A spinning entry probe of 338 kg is trimmed on a spin table by adding weights. One weight should shift its centre of mass by about 0.25 mm, so that the trim is fine enough without dozens of pieces.

There are three stations on the module's rim and three under the aft cover's ring. At each, two M5 threads lie 9 degrees either side of the middle, on an arc of 387 mm radius. On the rim that arc is centred on the probe's axis, with free room from 372 to 408 mm radius. Under the cover the arc's centre is shifted 70 mm outward, and the face runs from 440 to 472 mm from the probe's axis. Up to four weights are stacked at a station. At 250 g those under the cover hang on their screws. By calculation thirteen are needed.

To move 338 kg by 0.25 mm from a radius of 387 mm takes 338 × 0.25 / 387 = 0.22 kg. Steel packs that into little room.

The weight is a flat arc from 374 to 400 mm radius, 27 degrees long and 6 mm thick, which comes to 0.22 kg. On the rim it keeps 2 mm from the fairing inside it. Under the cover, with its centre shifted, the same arc stays between about 442 and 470 mm from the axis, so one shape serves all six stations.

Two 5.5 mm holes take the M5 screws, and longer screws hold a higher stack. Three weights under the cover pull with 0.67 kg × 2,450 = 1.6 kN at 250 g, about 58 MPa in two screws.

Stainless 304 plate is laser-cut, with 4 mm corners, and needs no coating.

CAD program (FreeCAD, mm):

```python
"""Balance weight."""

import FreeCAD as App
import Part
from FreeCAD import Vector

STUD_R = 387
WEIGHT_SPAN = 27
WEIGHT_W = 26
WEIGHT_THICK = 6
CORNER = 4
THREAD = {2.5: (2.9, 4.5, 0.45), 3: (3.4, 5.5, 0.5), 4: (4.5, 7, 0.7), 5: (5.5, 8.5, 0.8), 6: (6.6, 10, 1), 8: (9, 13, 1.25), 10: (11, 16, 1.5), 12: (13.5, 18, 1.75)}


def stand(r, azimuth, z=0, tilt=0):
    """A place with x outward and z aft, then tilted so that z leans outward."""
    turn = App.Placement(Vector(0, 0, 0), App.Rotation(Vector(0, 0, 1), azimuth))
    return turn * App.Placement(Vector(r, 0, z), App.Rotation(Vector(0, 1, 0), tilt))


def clearance(thread):
    return THREAD[thread][0] / 2


WEIGHT_HOLES = [stand(STUD_R, side * WEIGHT_SPAN / 3) for side in (-1, 1)]
inner = STUD_R - WEIGHT_W / 2
outer = STUD_R + WEIGHT_W / 2
span = WEIGHT_SPAN
thickness = WEIGHT_THICK
thread = 5
holes = WEIGHT_HOLES

inner_start, inner_mid, inner_end = [stand(inner, a).Base for a in (-span / 2, 0, span / 2)]
outer_start, outer_mid, outer_end = [stand(outer, a).Base for a in (-span / 2, 0, span / 2)]
profile = Part.Wire([
    Part.Arc(inner_start, inner_mid, inner_end).toShape(),
    Part.LineSegment(inner_end, outer_end).toShape(),
    Part.Arc(outer_end, outer_mid, outer_start).toShape(),
    Part.LineSegment(outer_start, inner_start).toShape(),
])
segment = Part.Face(profile).extrude(Vector(0, 0, thickness))

corners = [e for e in segment.Edges if e.BoundBox.ZLength > thickness / 2]
segment = segment.makeFillet(CORNER, corners)

for hole in holes:
    segment = segment.cut(Part.makeCylinder(clearance(thread), thickness, hole.Base))

result = segment
Part.show(result)
```
